- A small wheel beside each ankle of a toy robot car. It normally hangs clear of the floor, and carries only when the toy crosses a threshold or leans.
- Axle: fixed steel pin, Ø2, 13 mm above the floor. The wheel turns freely on it.
- Clearance to a flat floor: at least 1 mm.
- Sideways, from the car's middle: a leg cheek ends at 27.7 mm, and the slot's outer wall stands at 31.9 mm.
- Around the axle: a moving leg bar comes within 13.5 mm, and a fixed wall behind within 13.4 mm.
- Load: up to 3.6 N, the toy's whole weight, for a moment.
- Hard indoor floors, some dust. 400,000 a year.

The floor sets the size: 13 mm of axle height, less 1 mm and the 0.1 mm by which the wheel drops on its pin, allows a radius of 11.9. I take 11.8, which hangs 1.1 mm clear and stays 1.5 mm or more from the bar and the wall.

Between cheek and slot wall there are 4.2 mm. The wheel is 3.5 mm wide and leaves 0.7 mm of side play in all.

It seldom carries and then only 3.6 N, so plain moulded ABS on the steel pin is enough, without bush or tyre. A solid disc would be thick and could sink as it cools. One face is therefore hollowed by 1.7 mm, which leaves rim and web both 1.8 mm thick and a hub 5.2 mm across. The hub keeps the full width, to steady the wheel. With 0.2 mm of play in the bore it can still lean 3.3°, which is 0.7 mm at the tread, so it may brush the slot's wall. That costs a little drag, which a wheel that seldom carries can bear. The bore is 2.2 mm for free running. Rounded tread edges, 0.6 mm, help it over a threshold that it meets aslant; straight on, only its radius counts.

CAD program (build123d, mm):

```python
"""Running wheel. Narrow wheel beside each ankle.

Drawn on its own axis, z, which points away from the car's middle. The hollowed face, z = 0, lies 28 mm from that middle.
"""

from build123d import *

RUN = 2.2
RUNNER_X = (28, 31.5)
RUNNER_R = 11.8

width = RUNNER_X[1] - RUNNER_X[0]
with BuildPart() as wheel:
    Cylinder(RUNNER_R, width, align=(Align.CENTER, Align.CENTER, Align.MIN))
    fillet(wheel.edges().filter_by(GeomType.CIRCLE), 0.6)
    with BuildSketch(Plane.XY):
        Circle(RUNNER_R - 1.8)
        Circle(2.6, mode=Mode.SUBTRACT)
    extrude(amount=width - 1.8, mode=Mode.SUBTRACT)
    Cylinder(RUN / 2, 3 * width, mode=Mode.SUBTRACT)

result = wheel.part
```
